Design the rear plate of a small indoor robot's chest, 20,000 a year; measure from its centreline and lower edge, with its inner face as depth zero. Servo carriers meet that face with M2 threads at (±14.5 and ±47.5, 49.5 and 87) and (±18 and ±36.5, 3), and have 1.8 mm locating holes at (±43.5, 50.5 and 86) and (±18 and ±36.5, 7); each hip brings 0.6 N m. A lid lies at height 92 with M2 screws at ±23.5 and ±42.5, 4.5 mm forward; behind are a circuit board on M2.5 posts at (±28, 24 and 70), a 101 mm wide cover with M2 screws at (±39.5, 74) and (±36.5, 28), and two 11 mm grommets at (±25, 80). Each hip servo's lead runs back past the plate's edge, 47 mm out at height 35. A battery 17.4 mm wide needs backing 8 mm forward, and its door's M2 thumbscrew rises at height 6, 2 mm forward.

Many screws meet one thin wall, and 20,000 a year pays for a progressive die, so this is 1 mm 5052-H32, stamped and bent. The battery's backing lies 8 mm forward of the wings. I step the middle in as a channel 22 mm wide, which also stiffens the plate over most of its height. At its foot a 12 mm wide lip turns back to take the thumbscrew.

Flanges 8.5 mm deep turn forward at the top to carry the lid. One millimetre of sheet holds only 2.5 turns of M2, so the lid, cover and thumbscrew get 3.6 mm holes for clinch nuts. The board gets 4.2 mm holes for pressed standoffs.

The servo carriers have their own threads and need only 2.2 mm clearance holes. Eight half-sheared pegs, 1.7 mm across and 0.6 high, enter their locating holes, so each servo sits in place before its screws go in. The pegs cost no extra parts.

The part in build123d (millimetres):

```python
"""Back plate."""

import math
from functools import cache
from build123d import *

T = 1  # the sheet
BEND_R = 1
BEND = BEND_R + T  # what a square bend takes off an outside size
CORNER_R = 1.5
CLEAR = 2.2  # for 2 mm screws
CLINCH_HOLE = 3.6
STANDOFF_D = 4.2  # self-clinching M2.5 standoff
PEG_D = 1.7
PEG_H = 0.6
CASE = 18.5  # a servo's faces, from its middle
MOUNT_TAP = 3
MOUNT_PEG = 7
PEG_SHIFT = 1  # the upper servo carriers' locating holes lie this much inside their threads in height, so that the metal round them passes under the top flanges' nuts
TORSO_W, TORSO_H, WAIST_W, WAIST_Z = 101, 92, 79, (34.5, 45)
TORSO_IN = 18.5  # this plate's inner face, from the middle of the chest's depth
HAT_W = 22
BACK_HAT = 8
TOP_LIP, TOP_SCREWS_X, TOP_SCREWS_Y = 8.5, (23.5, 42.5), 14
TOP_NUTS = [(s * x, TOP_SCREWS_Y - TORSO_IN) for x in TOP_SCREWS_X for s in (-1, 1)]  # across and into a plate
SHOULDER_X = 31
MOUNT_SCREWS_Z = (49.5, 87)
MOUNT_SCREWS_X = (SHOULDER_X - CASE - T + MOUNT_TAP, SHOULDER_X + CASE + T - MOUNT_TAP)
YAW_SCREWS_X = (18, 36.5)
SHOULDER_PEGS_Z = (MOUNT_SCREWS_Z[0] + PEG_SHIFT, MOUNT_SCREWS_Z[1] - PEG_SHIFT)
FRAME_PEGS = [(SHOULDER_X + CASE + T - MOUNT_PEG, z) for z in SHOULDER_PEGS_Z] + [(x, MOUNT_PEG) for x in YAW_SCREWS_X]  # two for each servo in the torso
FRAME_SCREWS = [(x, z) for x in MOUNT_SCREWS_X for z in MOUNT_SCREWS_Z] + [(x, MOUNT_TAP) for x in YAW_SCREWS_X]
BACK_HOLES = (29, 11.5, 12)
DOOR_Z = 5
DOOR_TAIL = 12
THUMB_Y = 16.5
THUMB_EDGE = 4
GROMMET_AT = (25, 80)
GROMMET_HOLE = 11
BOARD_Z = 47
BOARD_HOLES = [(x, y) for x in (-28, 28) for y in (-23, 23)]
COVER_SCREWS = [(s * x, z) for x, z in ((39.5, 74), (36.5, 28)) for s in (-1, 1)]
ON_FACE = (Align.CENTER, Align.CENTER, Align.MIN)


def fold(wall, start, end, angle=90):
    """Adds the bend along an edge of a wall, whose metal lies left of start to end; returns the plane of the next wall."""
    a, b = wall.from_local_coords(start), wall.from_local_coords(end)
    edge = Plane((a + b) / 2, x_dir=a - b, z_dir=wall.z_dir)
    lift, half = (T + BEND_R if angle > 0 else -BEND_R), (b - a).length / 2
    section = Face(Wire.make_polygon([edge.from_local_coords((x, 0, z)) for x, z in ((-half, 0), (half, 0), (half, T), (-half, T))]))
    revolve(section, Axis(edge.from_local_coords((0, 0, lift)), edge.x_dir * math.copysign(1, angle)), abs(angle))
    return Plane(edge.location * Pos(0, 0, lift) * Rot(angle, 0, 0) * Pos(0, 0, -lift))


def tab(width, height, radius=CORNER_R):
    """A flange's outline, standing on the x axis, with its free corners rounded."""
    with BuildSketch() as outline:
        Rectangle(width, height, align=(Align.CENTER, Align.MIN))
        if radius:
            fillet(outline.vertices().group_by(Axis.Y)[-1], radius)
    return outline.sketch


def lip(wall, start, end, height, angle=90, radius=CORNER_R):
    """Adds a plain flange of that outside height; returns its plane."""
    flange = fold(wall, start, end, angle)
    extrude(flange * tab(math.dist(start, end), height - BEND, radius), T)
    return flange


def both_sides(spots):
    return [(s * x, *rest) for x, *rest in spots for s in (-1, 1)]


def corners_at(sketch, *points):
    return [v for v in sketch.vertices() if any(math.dist((v.X, v.Y), p) < 0.01 for p in points)]


def torso_plate(hat, hat_from):
    """Two wings with top flanges, joined by a hat section that stands out (or in) by hat; z = 0 is the inner face."""
    root, top, turn = HAT_W / 2 + BEND_R, TORSO_H - BEND, math.copysign(90, hat)
    rise, long = abs(hat) - 2 * BEND_R - T, TORSO_H - hat_from
    with BuildSketch() as wing:
        Polygon((root, 0), (WAIST_W / 2, 0), (WAIST_W / 2, WAIST_Z[0]), (TORSO_W / 2, WAIST_Z[1]), (TORSO_W / 2, top), (root, top), align=None)
        fillet(corners_at(wing, (WAIST_W / 2, 0), (WAIST_W / 2, WAIST_Z[0]), (TORSO_W / 2, WAIST_Z[1])), CORNER_R)
    with BuildPart() as plate:
        extrude(wing.sketch, T)
        lip(Plane.XY, (TORSO_W / 2, top), (root + 1, top), TOP_LIP, -90)
        side = fold(Plane.XY, (root, TORSO_H), (root, hat_from), turn)
        extrude(side * tab(long, rise, 0), T)
        crown = fold(side, (long / 2, rise), (-long / 2, rise), -turn)
        extrude(crown * tab(long, HAT_W / 2 - BEND, 0), T)
        mirror(about=Plane.YZ)
    return plate.part


def top_nut_holes():
    """Cuts the holes for the clinch nuts in a torso plate's top flanges."""
    with BuildSketch(Plane.XZ.offset(-TORSO_H), mode=Mode.PRIVATE) as holes:
        with Locations(TOP_NUTS):
            Circle(CLINCH_HOLE / 2)
    extrude(holes.sketch, T, mode=Mode.SUBTRACT)


THUMB_REACH = THUMB_Y - TORSO_IN + BACK_HAT  # from the battery's side of the channel


@cache
def make_back_plate():
    foot = DOOR_Z + T + BEND
    with BuildPart() as plate:  # its channel backs the battery, and the lip at its foot takes the thumbscrew
        add(torso_plate(-BACK_HAT, foot))
        with BuildSketch(lip(Plane.XY.offset(-BACK_HAT), (-DOOR_TAIL / 2, foot), (DOOR_TAIL / 2, foot), THUMB_REACH + THUMB_EDGE)):
            with Locations((0, THUMB_REACH - BEND)):
                Circle(CLINCH_HOLE / 2)
        extrude(amount=T, mode=Mode.SUBTRACT)
        top_nut_holes()
        with BuildSketch():
            with Locations(both_sides(FRAME_SCREWS)):
                Circle(CLEAR / 2)
            with Locations(both_sides([GROMMET_AT])):
                Circle(GROMMET_HOLE / 2)
            with Locations(both_sides([BACK_HOLES[:2]])):
                Circle(BACK_HOLES[2] / 2)
            with Locations([(x, BOARD_Z + y) for x, y in BOARD_HOLES]):
                Circle(STANDOFF_D / 2)
            with Locations(COVER_SCREWS):
                Circle(CLINCH_HOLE / 2)
        extrude(amount=T, mode=Mode.SUBTRACT)
        for z, mode in ((0, Mode.ADD), (T, Mode.SUBTRACT)):
            with Locations([(x, y, z - PEG_H) for x, y in both_sides(FRAME_PEGS)]):
                Cylinder(PEG_D / 2, PEG_H, align=ON_FACE, mode=mode)
    return plate.part


result = make_back_plate()
```
